Steel gripper fingers need a soft face that doesn't let a connector slip.

- One pad on each of two opposed fingers; finger face 5.2 mm wide, flat, measured from its tip
- Grip 1.3 N per pad; together they must hold 1.1 N along the faces
- Shut empty, the bare finger faces come within 1.9 mm of each other at the tip, and the pads must not touch
- In that position a fixed nose lies 2.7 mm back from the tip; pads stay clear of it
- Static must drain through the pad into the finger
- Light oil may reach it; replaceable when worn
- 1,000 pads a year

Friction decides the material. At 0.5, two pads pressed with 1.3 N hold 2 × 0.5 × 1.3 = 1.3 N, above the 1.1 N asked. That is for clean, dry pads: 1.1 N needs a friction of at least 0.42, and an oil film can bring rubber down to about 0.2, where the pads hold only 0.5 N and the connector may slip. Oil that reaches the pads must be wiped off before the gripper is used again. Nitrile rubber stands the oil, and a dissipative grade of 70 Shore A drains the static, bonded with a conductive adhesive.

A plain rectangle cut from sheet needs no mould. It covers the finger's full 5.2 mm and is 2.4 mm high, which keeps it 0.3 mm short of the nose. The grip spreads over 12.5 mm², about 0.1 MPa, gentle on a plastic housing.

The sheet is 0.5 mm thick. Two pads then leave 0.9 mm between them when the jaws shut empty, and so thin a layer lets the part shift little under side load.

CAD program (CadQuery, mm):

```python
"""Grip pad. Origin in the middle of the bonded face's edge at the finger's tip."""

import cadquery as cq

GRIP_L, GRIP_T = 2.4, 0.5  # the rubber pad
FINGER_W = 5.2

pad = (
    cq.Workplane("XY")
    .center(0, -GRIP_L / 2)
    .rect(FINGER_W, GRIP_L)
    .extrude(GRIP_T)
)

result = pad
```
